- Push key of a hand-held controller; the finger's press goes through it to a small switch.
- Datum: the controller's outer face, z 0, outward positive; x across, y along the key row.
- Two such keys share an opening of 12.3 × 35 mm (x, y) in a 2.5 mm plastic wall, at a pitch of 17.5 mm. Fixed strips beside them stand 0.2 mm proud.
- Under each key's centre a switch plunger, 3.5 mm across, ends at z −4.1. It travels 0.3 mm, needs 5 N and springs back.
- The key goes in from inside and must not fall out.
- No build-up of tolerances may hold the switch down: an unwanted press would dose liquid.
- Room behind the wall: 17 mm across the row.
- Used with wet gloves.
- 300 a year, two for each controller.

At 300 a year a mould doesn't pay, and the key is small, so it is printed from nylon powder, many to a build.

The cap is 11.7 × 17 mm, which leaves 0.3 mm at each side of the opening and 0.5 mm between the two keys. That is enough for printed surfaces not to bind. Its top stands 0.5 mm proud, so after 0.3 mm of travel it is level with the strips. The upper edges have a 0.3 mm chamfer.

A flange keeps the key in. It is 15.3 mm wide and 1.2 thick, and reaches 1.5 mm behind the wall at each side. There is none at the ends, where the other key needs the room.

The underside rests directly on the plunger at z −4.1. The flange then has 0.4 mm of free space to the wall, so a slightly thick key moves outward and doesn't press the switch.

The key doesn't keep liquid out. Drops from a wet glove can run through the open gaps round it, 0.25 to 0.5 mm wide, and would bridge the contacts of an open switch below, which then doses as if pressed. The designer of the switches' board is therefore asked for two sealed switches (IP67) with the same 3.5 mm plunger, 4.3 mm height, 0.3 mm travel and 5 N, so the key fits them as it is. The board's solder joints are to be lacquered, and the plug that takes the switches' wires to the cord filled with silicone grease, since a wet bridge there would dose just the same.

The part in CadQuery (millimetres):

```python
"""Key."""

import cadquery as cq

FIT = 0.25
KEY_W = 12
KEY_L = 17.5
KEY_Y = 46
KEY_PROUD = 0.2
HAND_WALL = 2.5
KEY_TRAVEL = 0.3
KEY_BOARD_AT = (68.5, KEY_Y, -8.4)
SWITCH_H, KEY_FREE = 4.3, 0.4  # the key rests on its switch with this much room outward, so that no tolerance holds the switch shut

KEY_BACK = KEY_BOARD_AT[2] + SWITCH_H

w, l = KEY_W / 2 - 0.15, KEY_L / 2 - FIT

cap = (
    cq.Workplane("XY", origin=(0, 0, KEY_BACK))
    .rect(2 * w, 2 * l)
    .extrude(KEY_PROUD + KEY_TRAVEL - KEY_BACK)
    .edges("|Z")
    .fillet(0.5)
    .faces(">Z")
    .edges()
    .chamfer(0.3)
)
flange = (
    cq.Workplane("XY", origin=(0, 0, KEY_BACK))
    .rect(2 * (w + 1.8), 2 * l)
    .extrude(-HAND_WALL - KEY_FREE - KEY_BACK)
    .edges("|Z")
    .fillet(0.5)
)

result = cap.union(flange)
```
